A robot's left palm carries four fingers and a thumb, each curled 80 degrees by a tendon pulling up to 50 N. From the wrist axis at the palm's top, z up and palm side -x: a 20 mm hub enters 17 mm deep, with an M3 cross thread at z = -10. Finger axles, 2 mm thick, lie at x = -8, z = -86, from y = -19 at 13.5 mm pitch; the thumb's is at (-12, -35.5, -62), turned 10 degrees. Finger roots are 6.7 mm wide and 10 round. Straight, the four fingers lean 8 degrees from -z toward the palm side. At each root the tendon runs 4.6 mm to the palm side of the axle and 2.1 mm from the middle toward +y, and the return spring's leg stands 3.5 mm to the back of the axle. Tendons arrive in 2 mm sheaths that need slack as the wrist turns 80 degrees each way. A fixed 4 mm pin, at x = -20 with the wrist at rest, ends 1 mm above the palm and may stop it. A lid closes the back, with one screw boss at y = 1.25, z = -77. The hand holds 0.2 kg; 100 a year.

Five forks, slanting tendon ways and a hollow inside make this a piece for powder printing, in PA12.

Each finger sits in a fork with a 7.2 mm gap and 2.5 mm cheeks. That is 12.2 mm in all, so neighbours at 13.5 mm pitch stay 1.3 mm apart. A 50 N pull on a 2 mm axle presses the two cheeks with 50/(2 x 2.5 x 2) = 5 MPa. Slants behind the forks let the fingers curl, and 1 mm holes hold a leg of each return spring.

The body is hollow between 21 and 73 mm below the wrist, with walls of about 2 mm, so the sheaths can bow there and give length when the wrist turns. The back is open for the lid, through which they are laid. Each finger's sheath ends in a 2.3 mm seat before its knuckle.

A 20.2 mm socket takes the hub, with a sunk hole for its cross screw. On top, a rib 4 mm high overlaps the fixed pin by 3 mm, and its ends stop the hand at 85 degrees each way.

CAD program (CadQuery, mm):

```python
"""Palm left. The forks are not mirrored, so that both hands take the same phalanges and springs."""

import math
import cadquery as cq

FRONT, BACK = -1, 1
# sections: height, half width, front, back, fullness, centre
PALM_ROWS = ((-92, 8, -27, 29, 4, -8), (-72, 12, -28, 30, 3.4, -6), (-48, 15, -27, 28, 2.8, -3), (-28, 17, -22, 23, 2.3, -1), (-10, 18, -19, 19))
THUMB_ROWS = ((-5, 7, -7, 7, 3), (10, 8, -8, 9, 2.6), (30, 10, -10, 12, 2.2), (54, 8, -7, 8))  # the thumb's root, about its knuckle
BOND = 0.1
COVER_WALL = 2
CURL = 80
KNUCKLE_X, KNUCKLE_Z, KNUCKLE_LEAN, FINGER_PITCH, INDEX_Y = -8, -86, 8, 13.5, -19
KNUCKLE_R = 5
PIN_D = 2
FINGERS = ("index", "middle", "ring", "little")
THUMB_AT, THUMB_TURN, THUMB_ROOT_AIM = (-12, -35.5, -62), -10, (10, 23, 50)
HAND_BACK = [(8.5, -29), (-1, -81)]  # the seam of the lid on the back of the hand, (x, z)
WRIST_SOCKET = 17
WRIST_SCREW_Z = -10
PALM_GUIDE_R = 14.5
TENDON_AT = (-4.6, 2.1)
TENDON_WAY = 1.4
SHEATH_D = 2
SHEATH_SEAT = 8
SHEATH_STOP = 9
THUMB_SEAT_X = -3
LID_SCREW = (1.25, -77)
LID_SEAT = -5
LID_BEVEL = 18
COIL_R = 3.5
COIL_LEG = 10
COIL_Y = 0.25
WRIST_RANGE = (-80, 80)
OVERTRAVEL = 5
DOWEL_D = 4
WRIST_PIN_R, PALM_RIB = 20, (42, 36, 4)  # the rib's outside, inside and height
CLEAR = {2.2: 2.6, 3: 3.4}
FORK_GAP, CHEEK = 7.2, 2.5


def rod(d, start, end):
    """A round bar from one point to another."""
    way = cq.Vector(end) - cq.Vector(start)
    return cq.Solid.makeCylinder(d / 2, way.Length, cq.Vector(start), way)


def polar(radius, angle):
    return radius * math.cos(math.radians(angle)), radius * math.sin(math.radians(angle))


def evenly(rows, count):
    """Rows at even steps, on curves that pass through the given ones without overshoot."""
    rows = [(*row, *(2, 0)[len(row) - 4:]) for row in rows]
    steps = [math.hypot(b[0] - a[0], max(abs(v - u) for u, v in zip(a[1:4], b[1:4]))) for a, b in zip(rows, rows[1:])]
    rates = [[(v - u) / h for u, v in zip(a, b)] for a, b, h in zip(rows, rows[1:], steps)]
    slopes = [rates[0], *([2 * p * q / (p + q) if p * q > 0 else 0 for p, q in zip(a, b)] for a, b in zip(rates, rates[1:])), rates[-1]]
    out = []
    for i in range(count):
        s, k = i * sum(steps) / (count - 1), 0
        while k < len(steps) - 1 and s > steps[k]:
            s, k = s - steps[k], k + 1
        t, h = s / steps[k], steps[k]
        out.append([(1 + 2 * t) * (1 - t) ** 2 * a + t * (1 - t) ** 2 * h * p + t * t * (3 - 2 * t) * b + t * t * (t - 1) * h * q
                    for a, b, p, q in zip(rows[k], rows[k + 1], slopes[k], slopes[k + 1])])
    return out


def level(side, count, z, half, front, back, fullness, centre):
    """Points along the FRONT or BACK half of one section, from the left seam to the right one."""
    deep, points = back if side == BACK else front, []
    for k in range(count):
        u, v = polar(1, 180 * k / (count - 1))
        reach = (abs(u) ** fullness + abs(v) ** fullness) ** (-1 / fullness)
        points.append(cq.Vector(centre + u * reach * half, deep * v * reach, z))
    return points


def contours(rows, depth, side):
    """Half sections from the lowest to the highest, so far under the surface."""
    count = 11
    levels = [level(side, count, *row) for row in evenly(rows, 2 * len(rows))]
    edges = []
    for i, points in enumerate(levels):
        below, above, moved = levels[max(i - 1, 0)], levels[min(i + 1, len(levels) - 1)], []
        for k, point in enumerate(points):
            along = points[k + 1] - points[k - 1] if 0 < k < count - 1 else cq.Vector(0, -side if k else side, 0)
            normal = along.cross(above[k] - below[k]).normalized() * side
            if i in (0, len(levels) - 1):  # the ends stay flat
                normal = cq.Vector(normal.x, normal.y, 0) * (1 / (1 - normal.z ** 2))
            moved.append(point - normal * depth)
        ways = [cq.Vector(0, side * abs(moved[1].y), 0), cq.Vector(0, -side * abs(moved[-2].y), 0)]
        edges.append(cq.Edge.makeSpline(moved, tangents=ways, parameters=list(range(count)), scale=False))
    return edges


def skin(rows, depth=0):
    """The smooth solid through the rows; with depth, the one that lies so far under its surface."""
    return cq.Solid.makeLoft([cq.Wire.assembleEdges(pair) for pair in zip(contours(rows, depth, FRONT), contours(rows, depth, BACK))])


def spot(place, *point):
    """Where a point of a place lies."""
    return cq.Vector((place * cq.Location(cq.Vector(*point))).toTuple()[0])


def bevel(place, start, end):
    """What a fork gives up so that its knuckle can curl."""
    x, z = polar(30, 180 - CURL / 2 - 2)
    return (
        cq.Workplane("XZ")
        .workplane(offset=-end)
        .polyline([(0, 0), (x, z), (x, -20), (30, -20), (30, 0)])
        .close()
        .extrude(end - start)
        .val()
        .moved(place)
    )


def forks(body, places, straight_tendon=True):
    """Cheeks, slot, pin hole, and the holes for a return spring's leg and a tendon."""
    width, pin = FORK_GAP + 2 * CHEEK, FINGER_PITCH + 3
    cheeks = cq.Workplane("XZ").workplane(offset=-width / 2).circle(KNUCKLE_R).extrude(width)
    hollows = (
        cq.Workplane("XZ").workplane(offset=-FORK_GAP / 2).circle(KNUCKLE_R + 0.4).extrude(FORK_GAP)
        .union(cq.Workplane("XZ").workplane(offset=-pin / 2).circle(PIN_D / 2).extrude(pin), clean=False)
        .union(cq.Workplane("XY").center(COIL_R, COIL_Y).circle(0.5).extrude(COIL_LEG + 1), clean=False)
    )
    if straight_tendon:
        hollows = hollows.union(cq.Workplane("XY").center(*TENDON_AT).circle(TENDON_WAY / 2).extrude(15), clean=False)
    return (
        body
        .union(cq.Workplane().newObject([cheeks.val().moved(place) for place in places]), clean=False)
        .cut(cq.Workplane().newObject([hollows.val().moved(place) for place in places]), clean=False)
    )


knuckles = [
    cq.Location(cq.Vector(KNUCKLE_X, INDEX_Y + k * FINGER_PITCH, KNUCKLE_Z), cq.Vector(0, 1, 0), KNUCKLE_LEAN)
    for k in range(len(FINGERS))
]
thumb = cq.Location(cq.Vector(*THUMB_AT), cq.Vector(0, 0, 1), THUMB_TURN)
PALM_GUIDES = [polar(PALM_GUIDE_R, angle) for angle in (235, 270, 305, 125, 55, 90)]

# the thumb's root
root_x = cq.Vector(0, 1, 0).cross(cq.Vector(*THUMB_ROOT_AIM))
root_place = cq.Location(cq.Plane(origin=THUMB_AT, xDir=root_x, normal=THUMB_ROOT_AIM))
root = cq.Workplane(obj=skin(THUMB_ROWS).moved(root_place)).cut(bevel(thumb, -20, 20), clean=False)

# the wrist's ball
ball = (
    cq.Workplane("XZ")
    .moveTo(15, -25)
    .lineTo(0, -25)
    .lineTo(0, 0)
    .lineTo(21, 0)
    .threePointArc((21.5, -12), (15, -25))
    .close()
    .revolve(360, (0, 0, 0), (0, 1, 0))
)

# the room in which the tendons fan out
room_bottom, room_top = KNUCKLE_Z + 13, -WRIST_SOCKET - 4
room = cq.Workplane(obj=skin(PALM_ROWS, COVER_WALL)).intersect(
    cq.Workplane("XY", origin=(0, 0, room_bottom)).box(80, 80, room_top - room_bottom, centered=(True, True, False)),
    clean=False,
)

palm = (
    cq.Workplane(obj=skin(PALM_ROWS))
    .cut(bevel(knuckles[0], -20, 70), clean=False)
    .union(root)
    .union(ball)
    .cut(room)
    .cut(cq.Workplane("XY", origin=(0, 0, -WRIST_SOCKET)).circle(10 + BOND).extrude(WRIST_SOCKET), clean=False)
    .cut(cq.Workplane("XY", origin=(0, 0, -WRIST_SOCKET - 6)).pushPoints(PALM_GUIDES).circle(1.5).extrude(WRIST_SOCKET + 6), clean=False)
    .cut(cq.Workplane("XY", origin=(0, 0, -WRIST_SOCKET - 6)).circle(5).extrude(WRIST_SOCKET + 6), clean=False)
    .cut(cq.Workplane("YZ", origin=(-30, 0, WRIST_SCREW_Z)).circle(CLEAR[3] / 2).extrude(30), clean=False)
    .cut(cq.Workplane("YZ", origin=(-30, 0, WRIST_SCREW_Z)).circle(3.1).extrude(12), clean=False)
)

# the rib; its ends meet the wrist plate's stop pin
outside, inside, height = PALM_RIB
rib_end = 180 - WRIST_RANGE[1] - OVERTRAVEL - math.degrees(math.asin(DOWEL_D / 2 / WRIST_PIN_R))
rib = (
    cq.Workplane("XY")
    .moveTo(*polar(outside / 2, -rib_end))
    .threePointArc((outside / 2, 0), polar(outside / 2, rib_end))
    .lineTo(*polar(inside / 2, rib_end))
    .threePointArc((inside / 2, 0), polar(inside / 2, -rib_end))
    .close()
    .extrude(height)
)

# what lies on the lid's side of its seam
(x0, top), (x1, bottom) = HAND_BACK
lid_room = (
    cq.Workplane("XZ")
    .workplane(offset=-50)
    .polyline([(x0, top), (x1, bottom), (40, bottom - (40 - x1) * math.tan(math.radians(LID_BEVEL))), (40, top)])
    .close()
    .extrude(100)
)

# the lid's boss swings in on a slant
boss_seat = cq.Sketch().rect(6, 6.4).vertices().fillet(2.95).reset()
boss_mouth = cq.Sketch().rect(6, 11).vertices().fillet(2.95).reset()
boss_room = (
    cq.Workplane("YZ", origin=(LID_SEAT, *LID_SCREW))
    .placeSketch(boss_seat, boss_mouth.moved(cq.Location(cq.Vector(0, -2.5, 10))))
    .loft(clean=False)
)

palm = (
    palm
    .union(rib, clean=False)
    .cut(lid_room, clean=False)
    .cut(boss_room, clean=False)
    .cut(cq.Workplane("YZ", origin=(-30, *LID_SCREW)).circle(CLEAR[2.2] / 2).extrude(LID_SEAT + 30), clean=False)
    .cut(cq.Workplane("YZ", origin=(-30, *LID_SCREW)).circle(2.3).extrude(LID_SEAT - 3 + 30), clean=False)
)

palm = forks(palm, knuckles)
palm = forks(palm, [thumb], straight_tendon=False)

# the thumb's sheath ends well under the skin of its root, which leans toward the palm
mouth, seat = spot(thumb, *TENDON_AT, 4), spot(thumb, THUMB_SEAT_X, TENDON_AT[1], SHEATH_STOP)
run_out = (seat - mouth).normalized() * TENDON_WAY
palm = palm.cut(rod(TENDON_WAY, mouth - run_out, seat + run_out), clean=False)
palm = palm.cut(rod(4, seat, (-5, -14, -30)), clean=False)
for place in knuckles:  # seats of the tendons' sheaths
    start, end = (spot(place, *TENDON_AT, z) for z in (SHEATH_STOP, SHEATH_STOP + SHEATH_SEAT))
    palm = palm.cut(rod(SHEATH_D + 0.3, start, end), clean=False)

result = palm
```
